- **Job:** the removable half of a connecting rod's big end in a three-plunger pump at 1,450 rpm. It closes the bearing round a hardened steel crank pin.
- **Pin:** 39.92 mm in diameter, 25.5 mm between its cheeks, with 2 mm fillets. Stroke 14.5 mm.
- **Rod:** the joint face passes through the pin's axis. Two M8 socket screws, heads 13 mm, sit 29 mm either side of that axis. Hardened sleeves round the screws, 10 mm outside and 8 mm long, locate the halves and stand half in each.
- **Load:** the 8.8 kN of the pressure stroke pushes on the rod's half. The cap only draws the plunger back against seal friction and inertia.
- **Lubrication:** splash oil; there is no pressure feed.
- **Number:** 3,000 a year.

Since the pressure stroke never loads the cap, it can be slim: 10 mm of metal over the pin, and screw seats only 16 mm from the joint.

I gravity die cast it in aluminium A356. This silicon alloy runs directly on the hardened pin, so no bearing shells are needed, and 3,000 a year pays for the die. The sides have 3 degrees of draft.

Cap and rod are bolted together and bored as a pair to 40 mm, which gives 0.08 mm of clearance. The pair then stays together. The cap is 24 mm wide, 1.5 mm less than the room between the cheeks, and its bore is chamfered to clear the fillets.

At the joint, each 8.2 mm screw hole opens to a socket 10.02 mm wide and 4.5 mm deep, a sliding fit on the sleeve. A 14 mm spot face seats the screw's head. A 4 mm hole through the crown lets splash oil reach the pin.

CAD program (CadQuery, mm):

```python
"""Rod cap."""

import math
import cadquery as cq

BOTH = (-1, 1)
JOURNAL = 40
JOURNAL_FILLET = 2
BIG_END = 60
ROD_WIDTH = 24
ROD_BOLT = 29
CAP_BOSS = 16
CAP_HOLE = (14, 8.2)
DOWEL = (CAP_HOLE[1], 10, 8)  # a sleeve round each screw locates the cap: bore, outside, length
CAP_SOCKET = (DOWEL[1] + 0.02, DOWEL[2] / 2 + 0.5)
OIL_HOLE = 4
FORGE_DRAFT, FORGE_STOCK = 3, 1.5
CORNER = 4


def big_end(boss):
    """Half of a cast big end, on the +x side of its joint face."""
    r, y = BIG_END / 2, ROD_BOLT + 9
    joint = -FORGE_STOCK - 0.5
    shoulder = math.sqrt(r**2 - boss**2)  # where the round meets the flat of the bosses
    upper = (
        cq.Workplane("XY")
        .moveTo(joint, -y)
        .lineTo(boss - CORNER, -y)
        .radiusArc((boss, -y + CORNER), -CORNER)
        .lineTo(boss, -shoulder)
        .threePointArc((r, 0), (boss, shoulder))
        .lineTo(boss, y - CORNER)
        .radiusArc((boss - CORNER, y), -CORNER)
        .lineTo(joint, y)
        .close()
        .extrude(ROD_WIDTH / 2, taper=FORGE_DRAFT)
    )
    # the lower half has a sharp corner between the round and the bosses
    bosses = (
        cq.Workplane("XY")
        .placeSketch(cq.Sketch().rect(2 * boss, 2 * y).vertices().fillet(CORNER))
        .extrude(ROD_WIDTH / 2, taper=FORGE_DRAFT)
    )
    lower = (
        cq.Workplane("XY")
        .circle(r)
        .extrude(ROD_WIDTH / 2, taper=FORGE_DRAFT)
        .union(bosses)
        .mirror("XY")
    )
    half = cq.Workplane("XY").box(BIG_END, 2 * BIG_END, 2 * ROD_WIDTH, centered=(False, True, True))
    return upper.intersect(half).union(lower.intersect(half))


# the journal's chamfers clear the crank pin's fillets
journal = (
    cq.Workplane("XZ")
    .polyline([
        (0, -ROD_WIDTH / 2),
        (JOURNAL / 2 + JOURNAL_FILLET, -ROD_WIDTH / 2),
        (JOURNAL / 2, -ROD_WIDTH / 2 + JOURNAL_FILLET),
        (JOURNAL / 2, ROD_WIDTH / 2 - JOURNAL_FILLET),
        (JOURNAL / 2 + JOURNAL_FILLET, ROD_WIDTH / 2),
        (0, ROD_WIDTH / 2),
    ])
    .close()
    .revolve(360, (0, 0), (0, 1))
)
oil_hole = cq.Workplane("YZ").circle(OIL_HOLE / 2).extrude(BIG_END)

bolts = [(s * ROD_BOLT, 0) for s in BOTH]
heads = cq.Workplane("YZ", origin=(CAP_BOSS, 0, 0)).pushPoints(bolts).circle(CAP_HOLE[0] / 2).extrude(40 - CAP_BOSS)
screws = cq.Workplane("YZ").pushPoints(bolts).circle(CAP_HOLE[1] / 2).extrude(40)
sockets = cq.Workplane("YZ").pushPoints(bolts).circle(CAP_SOCKET[0] / 2).extrude(CAP_SOCKET[1])

result = (
    big_end(CAP_BOSS + FORGE_STOCK)
    .cut(journal)
    .cut(oil_hole)
    .cut(heads)
    .cut(screws)
    .cut(sockets)
)
```
